Each acetal gear shaft in a pool robot's wet drive needs a plain bearing at both ends, so that it never rubs on the ASA body. There are two shafts, hence four bearings per robot and 80,000 a year.
- Inner place: a fixed stub, 26.5 mm at its foot and narrowing outwards by 0.6° a side, with a lug beside its foot, 2.8 mm wide and 1.8 mm high. The gear's bore, 30.3 mm at its inner end and with the same taper, turns round the bearing.
- Outer place: a fixed seat, 29.94 mm at its inner end and narrowing outwards by 0.6° a side, with a similar lug at its outer end. The gear's journal, 26.15 mm at its inner end and with the same taper, turns inside the bearing.
- Length available: 8 mm in both places.
- Radial load up to 130 N at peak, 69 rpm, both directions.
- Sandy, chlorinated water is the only lubricant. Pushed in by hand or with a small press.

Both places leave the same ring between fixed and turning parts, so one bush can serve inside and outside, and no one can mix up two kinds. It is 30 mm outside, 26.4 mm inside and 8 mm long. Both faces taper by 0.6° the same way, which keeps the wall at 1.8 mm and suits stub and seat alike.

HDPE slides on acetal in plain water and takes up hardly any water itself. The load is light: 130 N / (26.2 × 8 mm) = 0.6 MPa.

A press fit in soft plastic may creep loose, so the bush is keyed as well. One notch, 3 × 2 mm, lies at the wide end for the inner lug, and another at the narrow end for the outer one. Small chamfers lead it on and in. It is injection moulded, with the gate on the narrow end.

The part in OpenSCAD (millimetres):

```openscad
// Cluster bush.

$fn = 96;

eps = 0.01;

FIT_DRAFT = 0.6;  // on journals and their seats
CLUSTER_BUSH_D = 30;
CLUSTER_BUSH_BORE = 26.4;
CLUSTER_BUSH_L = 8;
BUSH_NOTCH = [3, 2];  // width, depth
CHAMFER = 0.4;

// Radius at height z of a journal or its seat, with the least draft.
function journal_r(d, z) = d / 2 - z * tan(FIT_DRAFT);

module block(x0, x1, y0, y1, z0, z1) {
    translate([x0, y0, z0])
        cube([x1 - x0, y1 - y0, z1 - z0]);
}

// At the wide end for the inner place's lug, at the narrow end for the outer place's.
module bush_notches() {
    half = BUSH_NOTCH[0] / 2;
    deep = BUSH_NOTCH[1];
    block(-CLUSTER_BUSH_D, -CLUSTER_BUSH_D / 3, -half, half, -eps, deep);
    block(CLUSTER_BUSH_D / 3, CLUSTER_BUSH_D, -half, half,
          CLUSTER_BUSH_L - deep, CLUSTER_BUSH_L + eps);
}

// Chamfered at the bore's wide end and around the narrow end.
module bush_body() {
    rotate_extrude()
        polygon([
            [journal_r(CLUSTER_BUSH_BORE, 0) + CHAMFER, 0],
            [journal_r(CLUSTER_BUSH_D, 0), 0],
            [journal_r(CLUSTER_BUSH_D, CLUSTER_BUSH_L - CHAMFER), CLUSTER_BUSH_L - CHAMFER],
            [journal_r(CLUSTER_BUSH_D, CLUSTER_BUSH_L) - CHAMFER, CLUSTER_BUSH_L],
            [journal_r(CLUSTER_BUSH_BORE, CLUSTER_BUSH_L), CLUSTER_BUSH_L],
            [journal_r(CLUSTER_BUSH_BORE, CHAMFER), CHAMFER]
        ]);
}

difference() {
    bush_body();
    bush_notches();
}
```
